Job: join the foot of a motion platform's leg to its lower universal joint. The leg tilts ±40° about the fork's pin and is pushed or pulled with up to 20.4 kN.

Datum is the joint's centre, with x along the pin.

- Hub: 63 mm wide over its bush flanges. On the y axis it has round arms, on the fork's side up to 61 in diameter between 52 and 84 out.
- Pin: 25 in diameter, stepping down to 20 at x = −31.55. A nut clamps the fork against that step and seats at x = −52; the pin's head starts at x = +52.5.
- Bearing caps: 88 in diameter about y, ending 118 out on both sides.
- Leg: its flat underside is wider than the caps and must clear them at full tilt. It has a 40 mm centring recess, 5 deep, and four M10 screws on 76 (x) × 28, reaching 16 into the fork.

Indoor use; 180 a year.

At 40° of tilt the rim of a bearing cap reaches 118 sin 40° + 44 cos 40° = 110 mm up the leg's axis. I put the leg's seat at 125 mm, which leaves about 15 mm.

The fork is milled from a C45 block, 104 mm over the ears and 56 mm thick, with a 63.1 mm gap. The eyes are reamed in line, 25 and 20 mm, to suit the stepped pin. At the 25 mm eye, half the load gives 10.2 kN / (20.45 × 31 mm²) = 16 MPa.

A plain throat would strike the arms: at 40° its edge comes within 29 mm of their axis, and they are 30.5 mm in radius. The throat is therefore flared by 10 mm at both faces. The mouth also widens by 2 mm a side, which leads the ears over the bush flanges.

On top, a spigot 4 mm high centres the leg, and four M10 threads are 22 mm deep.

The part in FreeCAD (millimetres):

```python
"""Lower fork."""

import math

import FreeCAD as App
import Part
from FreeCAD import Vector

PITCH = {3: 0.5, 4: 0.7, 5: 0.8, 6: 1, 8: 1.25, 10: 1.5, 12: 1.75}
TAP_DRILL = {3: 2.5, 4: 3.3, 5: 4.2, 6: 5, 8: 6.8, 10: 8.5, 12: 10.2}
LEAD_IN = 0.8  # chamfer on bores and spigots
PILOT_PLAY = 0.04  # off the diameter of a spigot
CROSS_FLATS = 60
PIN_D = 25
PIN_STEP_D = 20
PIN_BUSH_WALL = 1.5
FORK_W, FORK_T, FORK_THROAT = 104, 56, 30
FORK_GAP = CROSS_FLATS + 2 * PIN_BUSH_WALL + 0.1
LOWER_FORK_H, FORK_SPIGOT_D, FORK_SPIGOT_H = 125, 40, 4
FORK_BOLTS, FORK_THREAD = (76, 28), 22  # M10
THROAT_FLARE = 10  # lets a fork tilt 45 degrees over the cross
MOUTH_FLARE, MOUTH_L = 2, 8  # leads the ears on over the bushes' flanges


def grid(w, l):
    return [(sx * w / 2, sy * l / 2) for sx, sy in ((1, 1), (-1, 1), (-1, -1), (1, -1))]


def bore(shape, d, depth, mouth, out, lead=0):
    """Bore from the mouth into the shape, against the outward direction."""
    shape = shape.cut(Part.makeCylinder(d / 2, depth, mouth - out * depth, out))
    if lead:
        shape = shape.cut(Part.makeCone(d / 2, d / 2 + lead, lead, mouth - out * lead, out))
    return shape


def tap_drill_depth(size, depth):
    return depth + math.ceil(3 * PITCH[size])


def tapped(shape, size, depth, mouth):
    """A blind thread with its tap drill's run-out."""
    up = Vector(0, 0, 1)
    shape = bore(shape, size, depth, mouth, up)
    return bore(shape, TAP_DRILL[size], tap_drill_depth(size, depth), mouth, up)


def spigot(d, h, z):
    body = Part.makeCylinder(d / 2, h - LEAD_IN, Vector(0, 0, z))
    tip = Part.makeCone(d / 2, d / 2 - LEAD_IN, LEAD_IN, Vector(0, 0, z + h - LEAD_IN))
    return body.fuse(tip)


def profile(points, arc_mid):
    """A face bounded by a polyline and an arc from its last point to its first."""
    lines = Part.makePolygon(points)
    arc = Part.Arc(points[-1], arc_mid, points[0]).toShape()
    return Part.Face(Part.Wire(lines.Edges + [arc]))


def fork(height):
    """Two round-ended ears about the pin at the origin, and their bridge toward +z."""
    x, r = -FORK_W / 2, FORK_T / 2
    outline = profile(
        [Vector(x, r, 0), Vector(x, r, height), Vector(x, -r, height), Vector(x, -r, 0)],
        Vector(x, 0, -r),
    )
    part = outline.extrude(Vector(FORK_W, 0, 0))

    # the mouth's flare runs on below the ears
    y, g = -FORK_T, FORK_GAP / 2
    mouth_top = -FORK_T / 2 + MOUTH_L
    mouth_bottom = -FORK_T / 2 - MOUTH_L
    throat = profile(
        [
            Vector(g, y, FORK_THROAT),
            Vector(g, y, mouth_top),
            Vector(g + 2 * MOUTH_FLARE, y, mouth_bottom),
            Vector(-g - 2 * MOUTH_FLARE, y, mouth_bottom),
            Vector(-g, y, mouth_top),
            Vector(-g, y, FORK_THROAT),
        ],
        Vector(0, y, FORK_THROAT + g),
    )
    part = part.cut(throat.extrude(Vector(0, 2 * FORK_T, 0)))

    for s in (1, -1):
        base = Vector(0, s * (FORK_T / 2 - THROAT_FLARE - 1), FORK_THROAT)
        part = part.cut(Part.makeCone(g - 1, g + THROAT_FLARE, THROAT_FLARE + 1, base, Vector(0, s, 0)))

    for s, d in ((1, PIN_D), (-1, PIN_STEP_D)):
        part = bore(part, d, FORK_W / 2, Vector(s * FORK_W / 2, 0, 0), Vector(s, 0, 0), LEAD_IN)
    return part.removeSplitter()


part = fork(LOWER_FORK_H)
part = part.fuse(spigot(FORK_SPIGOT_D - PILOT_PLAY, FORK_SPIGOT_H, LOWER_FORK_H)).removeSplitter()
for x, y in grid(*FORK_BOLTS):
    part = tapped(part, 10, FORK_THREAD, Vector(x, y, LOWER_FORK_H))

result = part.removeSplitter()
Part.show(result)
```
